The jar of a counter sauce dispenser holds at least 1.5 L of sauce at up to 70 °C, shows its level, and carries a loose steel lid with a hand pump; 50,000 are needed a year. Taking the flat underside of the lid as datum, the lid's inside is 183.6 x 69.6 mm near the top and about 2 mm larger at its lower edge, 14.7 mm down, while the pump's inlet reaches 182.6 mm down, on an axis 42 mm from the centre along the length, and draws 36 ml a press, which air must replace. The jar hangs in a plate 200 mm deep with openings of 180 x 70 mm, 80 mm apart between centres, and must also stand on a counter while a palm presses with 100 N anywhere within 21 mm of the pump's axis.

Staff must see the sauce, so the jar is natural, translucent polypropylene, injection moulded with a 2 mm wall and 1.5° of draft on the body. It holds about 1.77 L to the rim.

The flange is 196 x 77 mm, which leaves 3 mm to the next jar. Its turned-down edge, 9 mm deep, stands on the plate just outside the opening.

A rim 15.3 mm high carries the lid and centres it with 0.8 to 1 mm of play a side. A notch at each end, 8 x 1.5 mm, lets in air.

The floor's outer edge has a 17 mm radius, so sauce runs to the middle and a brush reaches it. That leaves a flat only about 26 mm wide to stand on, so two lugs under each long side widen the stance to 59 mm. Lengthwise the flat reaches 66 mm, past the press at 63 mm. The lugs stand 42 mm either way from the middle, abreast of the pump's axis whichever way round the loose lid goes on, and support reaches about 24 mm from the axis on every side, past the press at 21 mm. With a single lug in the middle of each side, support would end 18 mm off the axis, and a press of 100 N at 21 mm would have 3 mm of lever, or 300 N·mm. The jar's middle would lie 30 mm inside that edge, so it would take about 1 kg there to hold the jar down; the empty dispenser gives about 0.35 kg of that, so a jar that is empty or holds less than about 0.65 L would tip.

CAD program (CadQuery, mm):

```python
"""Jar, upright, with the pump's end at +X. Z = 0 is the underside of its floor; the lid's flat underside rests at BARREL_Z, 187.3 up."""

from math import radians, tan

import cadquery as cq


def slope(length, angle):
    return length * tan(radians(angle))


DRAFT = 1
ROOT_R = 0.5
BODY_L, BODY_W, BODY_R, BODY_DRAFT, BOTTOM_R = 174, 68, 22, 1.5, 17
FLANGE_L, FLANGE_W, FLANGE_H, FLANGE_R, FLANGE_EDGE_R, FLANGE_Z = 196, 77, 9, 3, 1, 172
LUG_L, LUG_T, LUG_H, LUG_Y, LUG_SLOPE = 14, 2.6, 16, 28.2, 12
EAR_L, EAR_T, EAR_H, EAR_R, EAR_LEAN, EAR_X, EAR_Y = 18, 3.2, 13, 5, (34, 6), 96, 35.6
JAR_WALL = 2
RIM_PLAY, RIM_R, VENT_W, VENT_H = 1, 0.9, 8, 1.5  # rim that carries the lid, and its air notches
LID_L = 186
LID_W = 72
LID_R = 29
LID_H = 15.4
LIP_GAP = 0.6
LID_T = 0.7
PUMP_X = 42  # the pump's axis, from the middle
LID_Z = FLANGE_Z + LIP_GAP + LID_H
BARREL_Z = LID_Z - LID_T


def rounded_rect(length, width, radius):
    return cq.Sketch().rect(length, width).vertices().fillet(radius).reset()


def tub(inset):
    """The jar's body, or with an inset the room in it."""
    sections = []
    for z in (inset, FLANGE_Z):
        less = 2 * (inset + slope(FLANGE_Z - z, BODY_DRAFT))
        section = rounded_rect(BODY_L - less, BODY_W - less, BODY_R - inset)
        sections.append(section.moved(cq.Location((0, 0, z))))
    return (
        cq.Workplane("XY")
        .placeSketch(*sections)
        .loft(ruled=True)
        .faces("<Z")
        .edges()
        .fillet(BOTTOM_R - inset)
    )


def flange_hollow():
    return (
        cq.Workplane("XY", origin=(0, 0, FLANGE_Z - FLANGE_H))
        .placeSketch(rounded_rect(FLANGE_L - 2 * JAR_WALL, FLANGE_W - 2 * JAR_WALL, FLANGE_R - JAR_WALL))
        .extrude(FLANGE_H - JAR_WALL, taper=DRAFT)
    )


def rim_block(wall, taper):
    inset = LID_T + RIM_PLAY + wall
    return (
        cq.Workplane("XY", origin=(0, 0, FLANGE_Z))
        .placeSketch(rounded_rect(LID_L - 2 * inset, LID_W - 2 * inset, LID_R - inset))
        .extrude(BARREL_Z - FLANGE_Z, taper=taper)
    )


lug = (
    cq.Workplane("XY")
    .rect(LUG_L, LUG_T)
    .workplane(offset=LUG_H)
    .rect(LUG_L + 2 * slope(LUG_H, LUG_SLOPE), LUG_T + 2 * slope(LUG_H, DRAFT))
    .loft()
)

ear_top_l = EAR_L - slope(EAR_H, EAR_LEAN[0]) - slope(EAR_H, EAR_LEAN[1])
ear = (
    cq.Workplane("XY")
    .moveTo(-EAR_L / 2, 0)
    .rect(EAR_L, EAR_T)
    .workplane(offset=EAR_H)
    .moveTo(-slope(EAR_H, EAR_LEAN[1]) - ear_top_l / 2, 0)
    .rect(ear_top_l, EAR_T - 2 * slope(EAR_H, DRAFT))
    .loft()
    .faces(">Z")
    .edges("|Y")
    .fillet(EAR_R)
)

# flange with a turned-down edge, and the body
ceiling_z = FLANGE_Z - JAR_WALL
jar = (
    cq.Workplane("XY", origin=(0, 0, FLANGE_Z - FLANGE_H))
    .placeSketch(rounded_rect(FLANGE_L, FLANGE_W, FLANGE_R))
    .extrude(FLANGE_H, taper=DRAFT)
    .faces(">Z")
    .edges()
    .fillet(FLANGE_EDGE_R)
    .cut(flange_hollow())
    .union(tub(0))
    .edges(
        cq.selectors.BoxSelector(
            (-BODY_L / 2, -BODY_W / 2, ceiling_z - 0.01),
            (BODY_L / 2, BODY_W / 2, ceiling_z + 0.01),
        )
    )
    .fillet(ROOT_R)
)

# rim inside the lid
rim = (
    rim_block(0, DRAFT)
    .faces(">Z")
    .edges()
    .fillet(RIM_R)
    .cut(rim_block(JAR_WALL, -DRAFT))
)

# a notch at each end lets air in under the lid as the sauce is drawn
vent = cq.Workplane("XY", origin=(0, 0, BARREL_Z - VENT_H)).box(
    FLANGE_L, VENT_W, VENT_H, centered=(True, True, False)
)
jar = jar.union(rim).cut(vent)

# steadying lugs level with the floor, abreast of the pump whichever way round the lid goes on, and ears at the pump end
for side in (-1, 1):
    for end in (-1, 1):
        jar = jar.union(lug.translate((end * PUMP_X, side * LUG_Y, 0)))
    jar = jar.union(ear.translate((EAR_X, side * EAR_Y, FLANGE_Z)))

result = jar.cut(tub(JAR_WALL))
```
